Sixteen silicone-insulated high-voltage leads, 1.6 mm thick, cross the hinge of a lid that opens by 65°. They are to wind onto a drum that turns with the lid about its shaft. They must not chafe, nor bend tighter than 8 mm in radius.

Distances are from the drum's left end, in mm.
- Each end sits on a hub with a spigot 23.9 across and 6 long. An M2 thread in each spigot lies 3 from the drum's end; the two threads point in opposite directions.
- The leads lie in two flat ribbons, 13.5 wide, centred at 19 and 53. A bar clamps them down with three M3 screws, at 8, 36 and 64. Seen from the left end, this row of screws lies 130° anticlockwise from the left hub's thread and 50° clockwise from the right one's.
- A silicone vacuum tube, 4 thick, winds on beside the leads, centred at 72. The clamp does not hold it.
- Room between the hubs: 76 long. Leads, tube and clamp must stay within 21 of the axis.
- Load: a few newtons of lead pull. 1,000 a year.

The drum is a length of aluminium tube, 30 mm outside and 24 inside, sawn to 75 mm, bored at both ends and drilled in a jig. The hubs' 23.9 mm spigots have only 0.1 mm of play in it, and the bore of stock tube can come a few tenths tighter. So each end is opened on a lathe to between 24.0 and 24.1 mm, 7 mm deep. A bore that comes a little wider does no harm, because the hubs' screws take up the play.

The diameter follows from the leads and the room. The leads lie at a radius of 15.8 mm, almost twice the allowed minimum. Outside them, at 16.6 mm, 4.4 mm remain for the clamp and its screw heads. The vacuum tube reaches out to 19 mm.

The 3 mm wall gives the clamp screws six turns of M3 thread directly in the tube, so no nuts are needed inside.

One screw at each end holds the hub. Its hole is countersunk, and the head lies just below the surface where a lead or the tube could touch it. After drilling, the tube is tumbled; a burr would cut the silicone.

CAD program (CadQuery, mm):

```python
"""Cable drum. It turns with the lid, so the leads wind onto it without rubbing."""

import math
import cadquery as cq

DRUM = (-26, 49)
DRUM_D = 30
DRUM_BORE = 24
HUB_T = 6
DRUM_SCREWS = (250, 70)
CLAMP_ANGLE = 120
CLAMP_SCREWS = [-18, 10, 38]


def polar(radius, degrees):
    return radius * math.cos(math.radians(degrees)), radius * math.sin(math.radians(degrees))


def radial(degrees, radius):
    """Spots are (z, 0), depths go inward from radius."""
    return cq.Workplane(
        cq.Plane(origin=(*polar(radius, degrees), 0), xDir=(0, 0, 1), normal=(*polar(1, degrees), 0))
    )


length, r, bore = DRUM[1] - DRUM[0], DRUM_D / 2, DRUM_BORE / 2
depth = r - bore + 1

drum = cq.Workplane("XY").circle(r).circle(bore).extrude(length)
for angle, z in zip(DRUM_SCREWS, (HUB_T / 2, length - HUB_T / 2)):
    drum = drum.copyWorkplane(radial(angle, r)).pushPoints([(z, 0)]).cskHole(2.2, 4.9, 90, depth)
drum = (
    drum.copyWorkplane(radial(CLAMP_ANGLE, r))
    .pushPoints([(x - DRUM[0], 0) for x in CLAMP_SCREWS])
    .hole(3, depth)
)

result = drum
```
